An HDPE petrol tank in a drone's belly rests on two supports 110 mm apart, and this is the rear one. Measured from the middle of the tank's floor, the tank is 248 mm wide with lower corners of 90 mm radius. The belly's inner face lies about 9 mm below the floor in the middle and about 9 mm outside the tank's sides at 88 mm height. The full tank weighs 5.8 kg, and in a 3 g landing this support takes about 82 N. The tank must lift straight out. Spilt petrol may stand against the part; 60 aircraft are built a year.

The load is small, but it has to reach a thin curved belly without denting it. A flat web bonded along the belly's whole section does that, so the part is one U of 4 mm birch plywood, laser-cut and varnished against petrol.

Its outer edge follows the belly with 0.1 mm for glue at the rear face. The belly rises aft and the edge is cut square, so the gap opens to about 0.7 mm at the front face under the tank; thickened epoxy fills it. Its inner edge is cut for the tank's full-grown width of 248 mm with 0.1 mm to spare on each side, so the tank is located sideways as well as carried. Under the tank the web is about 9 mm high. The arms stop 88 mm above the tank's floor, where they are again about 9 mm wide. Nothing closes over the top, so the tank lifts out as long as it has room to grow. HDPE swells by about 2% in petrol and grows by another 0.45% over 30 K, which would turn a tank moulded 248 mm wide into one of 254 mm and jam it. The tank's designer is therefore asked to mould it 242 mm wide at most, with the same corners. It then grows to 247.9 mm, and the U, 248.2 mm wide, still lets it out. The price is about 3 mm of play on each side, and 0.2 litres less petrol, until the tank has swollen.

The model, in FreeCAD:

```python
"""Tank cradle, lying flat: x runs across the belly from its middle, y is up with the tank's floor at y = 250, and z runs aft from the front face."""

import math
import FreeCAD as App
import Part
from FreeCAD import Vector

WING_Z = 431
ROOT_NOSE = -177
NOSE_X, NOSE_Z, TAIL_X = -1045, 306, 450
POD_WALL = 1.3
BOND = 0.1
POD = [(NOSE_X, 9, 314, 299, 9, 0, 0, 0), (-1038, 23, 327, 292, 23, 0, 0, 0), (-1020, 45, 351, 282, 45, 0, 0, 0), (-988, 71, 383, 271, 71, 0, 0, 0),
       (-920, 104, 434, 255, 104, 0, 0, 0), (-840, 126, 473, 243, 126, 0, 0, 0), (-745, 141, 499, 235, 141, 0, 0, 0), (-650, 148, 508, 231, 148, 0, 0, 0),
       (-530, 151, 505, 230, 151, 0, 0, 0), (-400, 152, 494, 230, 152, 0, 0, 0), (-290, 158, 488, 230, 151, 2, 2, 0.2), (-220, 180, 488, 230, 150, 6, 5, 0.6),
       (-181, 216, 489, 230, 150, 12, 11, 0.9), (-159, 250, 490, 230, 150, 20, 17, 1), (-110, 262, 492, 230, 150, 33, 24, 1), (-30, 262, 494, 230, 150, 39, 24, 1),
       (60, 262, 493, 231, 150, 35, 18, 1), (150, 262, 489, 236, 148, 25, 10, 1), (230, 262, 485, 248, 143, 11, 5, 1), (266, 254, 483, 255, 140, 5, 4.5, 1),
       (286, 216, 482, 260, 137, 4.5, 4.5, 0.9), (305, 172, 481, 265, 134, 4, 4, 0.6), (345, 134, 478, 277, 126, 2, 2, 0.2), (400, 114, 473, 296, 114, 0, 0, 0),
       (432, 101, 468, 311, 101, 0, 0, 0), (TAIL_X, 88, 461, 324, 88, 0, 0, 0), (465, 74, 454, 338, 74, 0, 0, 0)]
PLY = 4
TANK = (124, 250, 417)        # the first is half the width of the grown tank; it must be moulded 242 wide at most
CRADLE = (180, PLY)    # x and thickness


def steady(rows, step):
    """Rows at even steps, on curves that pass through the given ones and never overshoot them."""
    runs = [math.hypot(b[0] - a[0], max(abs(v - u) for u, v in zip(a[1:4], b[1:4]))) for a, b in zip(rows, rows[1:])]
    rates = [[(v - u) / h for u, v in zip(a, b)] for a, b, h in zip(rows, rows[1:], runs)]
    slopes = [rates[0], *([2 * p * q / (p + q) if p * q > 0 else 0 for p, q in zip(a, b)] for a, b in zip(rates, rates[1:])), rates[-1]]
    out, count = [], round(sum(runs) / step)
    for i in range(count + 1):
        s, k = i * sum(runs) / count, 0
        while k < len(runs) - 1 and s > runs[k]:
            s, k = s - runs[k], k + 1
        t, h = s / runs[k], runs[k]
        out.append([(1 + 2 * t) * (1 - t) ** 2 * a + t * (1 - t) ** 2 * h * p + t * t * (3 - 2 * t) * b + t * t * (t - 1) * h * q
                    for a, b, p, q in zip(rows[k], rows[k + 1], slopes[k], slopes[k + 1])])
    return out


def spaced(line, count, first):
    """Points along a fine polyline, with its corners eased. The steps grow from the first."""
    run = [0]
    for a, b in zip(line, line[1:]):
        run.append(run[-1] + (b - a).Length)

    first = min(first, run[-1] / count)

    def spot(k):
        s = first * k + (run[-1] - first * count) * (k / count) ** 2
        i = max(j for j, r in enumerate(run) if r <= s)
        return line[i] + (line[i + 1] - line[i]) * ((s - run[i]) / (run[i + 1] - run[i]))
    return [line[0], *(sum((spot(k + e) for e in (-0.7, -0.35, 0, 0.35, 0.7)), Vector()) * 0.2 for k in range(1, count)), line[-1]]


def inset(grid, wall, up):
    """The same grid of points, moved inward square to the surface. The first and last rows stay flat."""
    def across(line, k):
        return line[min(k + 1, len(line) - 1)] - line[max(k - 1, 0)]
    normals = [[across(row, k).cross(across([r[k] for r in grid], i)).normalize() for k in range(len(row))] for i, row in enumerate(grid)]
    way = math.copysign(wall, normals[len(grid) // 2][len(grid[0]) // 2].dot(up))
    moved = [[p - n * way for p, n in zip(*pair)] for pair in zip(grid, normals)]
    for i in (0, -1):
        x = sum(p.x for p in moved[i]) / len(moved[i])
        moved[i] = [Vector(x, p.y, p.z) for p in moved[i]]
    return moved


def lofted(grid, down):
    """A solid under a grid of points: each row is a spline, closed beyond the parting."""
    wires = []
    for row in grid:
        spline = Part.BSplineCurve()
        spline.interpolate(Points=row, Parameters=[float(k) for k in range(len(row))])
        closing = Part.makePolygon([row[-1], row[-1] + down, row[0] + down, row[0]])
        wires.append(Part.Wire([spline.toShape(), *closing.Edges]))
    return Part.makeLoft(wires, True, False, False, 8)


def chine(x):
    """Height of the pod's parting: it climbs from the nose to the wing, then runs level."""
    return WING_Z - (WING_Z - NOSE_Z) * max(ROOT_NOSE - x, 0) / (ROOT_NOSE - NOSE_X)


def belly_grid():
    grid, past = [], 3
    for x, wide, _, belly, body, _, wing, _ in steady(POD, 26):
        high = chine(x) - belly
        reach = min(wide, body)
        line = []
        for k in range(161):
            y = wide * math.cos(k * math.pi / 320)
            u = min(y / reach, 1)
            hump = ((1 - 0.97 * u ** 3.6) ** 0.42 - 0.03 ** 0.42) / (1 - 0.03 ** 0.42)
            line.append(Vector(x, y, chine(x) - ((wing + past) * (1 - (y / wide) ** 12) ** 0.5 + (high - wing) * hump - past)))
        half = spaced(line, 16, 6)
        grid.append(half + [Vector(p.x, -p.y, p.z) for p in half[-2::-1]])
    return grid


def belly_room(wall):
    """The room inside the pod's belly as a solid."""
    return lofted(inset(belly_grid(), wall, Vector(0, 0, -1)), Vector(0, 0, 8))


def frame_outline(x, half, top):
    """The room inside the pod on an upright plane, less the glue line."""
    room = belly_room(POD_WALL + BOND)
    # y and z of the pod become x and y of the flat piece
    room.Placement = App.Placement(Vector(x, 0, 0), App.Rotation(Vector(1, 1, 1), 120)).inverse()
    keep = Part.makePlane(2 * half, top - 200, Vector(-half, 200, 0))
    return max(room.common(keep).Faces, key=lambda f: f.Area)


def tank_body(more, thickness):
    """The tank's section, grown by more, as a block that passes through the plate."""
    half, bottom, top = TANK
    low, high = bottom - more, top + more
    body = Part.makeBox(2 * (half + more), high - low, thickness + 2, Vector(-half - more, low, -1))

    def corners(y):
        return [e for e in body.Edges if e.BoundBox.ZLength > thickness and abs(e.CenterOfMass.y - y) < 0.01]
    body = body.makeFillet(90 + more, corners(low))
    return body.makeFillet(25 + more, corners(high))


def make_tank_cradle():
    """Cut to the pod's section at its narrower face."""
    x, thickness = CRADLE
    plate = frame_outline(x + thickness / 2, 140, 338).extrude(Vector(0, 0, thickness))
    return plate.cut(tank_body(BOND, thickness))


result = make_tank_cradle()
Part.show(result)
```
